A spinning ball kicker needs a shaft that runs at 3,300 rpm in two 625 ball bearings (5 mm bore, 5 mm wide). From the rotor's middle, the bearings' inner faces lie 41.5 mm away at the near end and 42.4 mm at the far end. Two discs with 7 mm bores sit between them, their outer faces 39.5 mm from the middle; the near one is 4 mm thick and the far one 6 mm. Two 10 mm bars, centred 10.5 mm from the axis, join the discs and set their distance. The shaft must hold the far disc in place endways. An off-centre kick may put 500 N on one bearing. Five shafts a year, for indoor use.

All features are round and on one axis, so this is a lathe job. Stainless 303 cuts cleanly and needs no coating on the bearing seats.

The 5 mm journals are turned to 5.005 mm for a press fit, and each bearing stops against a shoulder. At that shoulder 500 N acts 2.5 mm away: 1,250 N mm over a section modulus of 12.3 mm³ is about 100 MPa, which the steel takes.

The far disc's seat is 7.03 mm, a press fit, and the disc stops against the 8 mm middle. The near seat is 6.96 mm, so that disc slides on. The thick middle ends 0.2 mm short of the near disc, so the bars alone set the spacing and the shaft does not fight them. At 8 mm, the middle clears the bars by 1.5 mm. Small chamfers lead the bearings and discs on.

The model, in build123d:

```python
"""Kicker shaft."""

from build123d import *

EDGE = 0.3  # lead-in chamfers
POST_W = 10
POST_ALONG = 46.5
BEARING_BORE = 5
BEARING_W = 5
WAVE_H = 0.9
POST_FACE = POST_ALONG - POST_W / 2
BEARING_AT = NEAR_SHOULDER, FAR_SHOULDER = (POST_FACE, POST_FACE + WAVE_H)  # a wave washer, 0.9 high as fitted, sits behind the near bearing only, so the far bearing lies that much further out
ROTOR_SHAFT_D, DISC_BORE, COLLAR_PLAY = 8, 7, 0.2  # the shaft's thick middle lies between the discs
JOURNAL_D, JOURNAL_L = BEARING_BORE + 0.005, BEARING_W  # k5
PRESS, SLIP = 0.03, 0.04
DISC_T = 4
PULLEY_DISC_T = 6
DISC_FACE = POST_FACE - 2
BAR_FROM, BAR_TO = DISC_T - DISC_FACE, DISC_FACE - PULLEY_DISC_T
BAR_L = BAR_TO - BAR_FROM
UP = (Align.CENTER, Align.CENTER, Align.MIN)
DOWN = (Align.CENTER, Align.CENTER, Align.MAX)

with BuildPart() as shaft:
    Cylinder(JOURNAL_D / 2, FAR_SHOULDER + JOURNAL_L, align=UP)
    Cylinder(JOURNAL_D / 2, NEAR_SHOULDER + JOURNAL_L, align=DOWN)
    Cylinder((DISC_BORE + PRESS) / 2, FAR_SHOULDER, align=UP)
    Cylinder((DISC_BORE - SLIP) / 2, NEAR_SHOULDER, align=DOWN)
    with Locations((0, 0, BAR_TO)):
        Cylinder(ROTOR_SHAFT_D / 2, BAR_L - COLLAR_PLAY, align=DOWN)
    rims = shaft.edges().filter_by(GeomType.CIRCLE).group_by(Axis.Z)
    chamfer([rims[k].sort_by(SortBy.RADIUS)[-1] for k in (0, 1, -2, -1)], EDGE)

result = shaft.part
```
